Design the stiffener behind a thruster's leg on a small aluminium float. Five a year.

Datum: the lower outer edge of the frame's end rail, a 20 mm square tube. The leg is a strip 45 wide and 6 thick in 5052. Its back is flush with the rail's outer face and runs flat for 63 mm below the datum, where its bend begins. The stiffener is to join rail and leg in the middle of the leg's width.

The thruster pushes with 35 N. It is also the craft's lowest point, so allow for a knock of 110 N along the float, 176 mm below the datum. Weld-softened 5052 stands about 65 MPa.

A cable passes behind the leg, its near side 24 mm from the leg's back. Fresh and salt water.

The knock decides. At the rail it bends the leg with 110 x 176 = 19,400 N mm. The leg alone has a section modulus of 45 x 6² / 6 = 270 mm³, which gives 72 MPa: too much beside a weld.

A 4 mm plate on edge, as deep as the rail's 20 mm underside, raises the modulus to about 690 mm³ and brings the stress to 28 MPa. It stays clear of the cable by 4 mm.

The moment falls toward the thruster, so the plate tapers to 6 mm. It ends 63 mm down, where the leg's bend begins; the leg alone then carries 110 x 113 / 270 = 46 MPa. Near its thin end the plate's own edge sees about 61 MPa, just inside the limit.

It is laser-cut from 5052-H32, which welds to both neighbours and stands salt water. The outer corner has a 20 mm radius. It needs no bends or holes.

CAD program (CadQuery, mm):

```python
"""Bow rib."""

import cadquery as cq

TUBE = 20
BOW_LEG_T = 6
BOW_LEG_R = 9
BOW_LEG_DROP = 98
RIB_T, RIB_TIP = 4, 6  # behind the bow leg


def make_bow_rib():
    """It stands under the end rail and backs the bow leg down to its bend.

    Here it is drawn lying flat: y is up, x points toward the leg, and the origin is on the rail's lower outer edge.
    """
    low = TUBE + BOW_LEG_R + BOW_LEG_T - BOW_LEG_DROP
    return (
        cq.Workplane("XY")
        .polyline([(0, 0), (-TUBE, 0), (-TUBE, -TUBE), (-RIB_TIP, low), (0, low)])
        .close()
        .extrude(RIB_T)
        .edges("|Z")
        .edges(cq.selectors.NearestToPointSelector((-TUBE, -TUBE, RIB_T / 2)))
        .fillet(20)
        .edges("|Z")
        .edges(cq.selectors.NearestToPointSelector((-RIB_TIP, low, RIB_T / 2)))
        .fillet(3)
    )


result = make_bow_rib()
```
